Two of these work side by side inside a hollow robot finger and pull its middle joint closed. Each joins a pin on a crank at the knuckle to a pin in the next finger segment. The pins are parallel, 43.16 mm apart, and both are ground to 2.02 mm. The near pin has to turn with the pair, while the crank turns on it. The far pin is fixed in the segment, and the pair turns on that one.

Across the finger, the channel is 7.8 mm wide. A spacer 5.3 mm long sits in its middle between the two, so each has 1.25 mm to itself. At the motor's limit with the finger straight, each pulls 460 N; opening the finger pushes only against friction. Grease, dry air, no sealing. Quantity: 2,400 a year.

With 1.25 mm of room, the thickness is settled at 1.2 mm, so strength has to come from the material. Tempered spring steel strip needs no hardening after cutting, and a laser cuts the outline without a tool.

- The shank is 2.2 mm wide: 460 N on 2.64 mm² is 174 MPa.
- The eyes are 4.2 mm across. Beside the larger hole 2.6 mm² remains, so eye and shank are about equally stressed. 3 mm fillets join them.
- The near hole is 2.00 mm and grips its pin by 0.02 mm. The far one is 2.04 mm and turns on its pin with 0.02 mm of play.
- Both holes are drilled and reamed in one jig after the laser. A pair must match in length, or one link would take most of the pull.

Nickel plating keeps rust off. It goes on before the holes are drilled, since 5 µm on their walls would take half of the far pin's play; the bare holes live in grease. Plating also leaves hydrogen in steel this hard, and the near eye, which its pin keeps stretched, could crack days later. So the links are baked at 200 °C for a day, starting within four hours of plating.

The model, in build123d:

```python
"""Middle link."""

import math
from build123d import *

ADD = Mode.ADD
CUT = Mode.SUBTRACT
PIVOT = 0.02  # play of the far pin in its reamed eye
PRESS = 0.02  # interference of the near pin in its eye
PIN_D = 2  # the hole that grips a link pin
LINK_PIN_D = PIN_D + PRESS
TIGHT_EYE, RUNNING_EYE = PIN_D, LINK_PIN_D + PIVOT  # steel eyes that grip a link pin, and eyes that turn on one
MIDDLE_AXIS = (1.5, 42)
CRANK_PIVOT = (4.3, -8.2)
CRANK_OUT = (10.9, 106)
MIDDLE_LEVER = (5.9, 32)
LINK_T = 1.2
LINK_R = 2.1


def polar(radius, angle, centre=(0, 0)):
    return centre[0] + radius * math.cos(math.radians(angle)), centre[1] + radius * math.sin(math.radians(angle))


CRANK_OUT_AT = polar(*CRANK_OUT, CRANK_PIVOT)
MIDDLE_LINK_L = math.dist(CRANK_OUT_AT, polar(*MIDDLE_LEVER, MIDDLE_AXIS))
ACROSS = {"x": Plane.YZ, "y": Plane.XZ, "z": Plane.XY}


def disc(centre, d):
    with BuildSketch() as sketch:
        with Locations(centre):
            Circle(d / 2)
    return sketch.sketch


def belt(*circles):
    """What a belt round the circles (u, v, radius), listed anticlockwise, encloses."""
    ways = [math.degrees(math.atan2(b[1] - a[1], b[0] - a[0]) - math.acos((a[2] - b[2]) / math.dist(a[:2], b[:2])))
            for a, b in zip(circles, circles[1:] + circles[:1])]
    with BuildSketch() as sketch:
        with BuildLine():
            for k, (a, b) in enumerate(zip(circles, circles[1:] + circles[:1])):
                middle = ways[k - 1] + (ways[k] - ways[k - 1]) % 360 / 2
                ThreePointArc(*(polar(a[2], angle, a) for angle in (ways[k - 1], middle, ways[k])))
                Line(polar(a[2], ways[k], a), polar(b[2], ways[k], b))
        make_face()
    return sketch.sketch


def prism(sketch, axis, start, end):
    """The sketch, in (y, z), (x, z) or (x, y), drawn along x, y or z from start to end."""
    way = Vector(*(float(axis == name) for name in "xyz"))
    return Solid.extrude((ACROSS[axis].location * sketch.faces()[0]).translate(way * start), way * (end - start))


def slab(sketch, axis, start, end, mode=ADD):
    add(prism(sketch, axis, start, end), mode=mode)


def hole(axis, centre, d, start, end):
    slab(disc(centre, d), axis, start, end, CUT)


length = MIDDLE_LINK_L
thickness = LINK_T
waist = 2.2
eyes = [LINK_R] * 2
holes = (TIGHT_EYE, RUNNING_EYE)
give = 0.0
bow = 0.0

with BuildPart() as part:
    with BuildSketch() as sketch:
        if bow:
            SlotArc(Edge.make_three_point_arc((0, 0), ((length - give) / 2, bow), (length - give, 0)), waist)
        else:
            Rectangle(length, waist, align=(Align.MIN, Align.CENTER))
        add(disc((0, 0), 2 * eyes[0]))
        add(belt((length - give, 0, eyes[1]), (length, 0, eyes[1])) if give else disc((length, 0), 2 * eyes[1]))
        fillet(sketch.vertices().filter_by_position(Axis.X, 0.1, length - give - 0.1), 3)
    extrude(amount=thickness / 2, both=True)
    hole("z", (0, 0), holes[0], -thickness, thickness)
    slab(belt((length - give, 0, holes[1] / 2), (length, 0, holes[1] / 2)) if give else disc((length, 0), holes[1]), "z", -thickness, thickness, CUT)

result = part.part
```
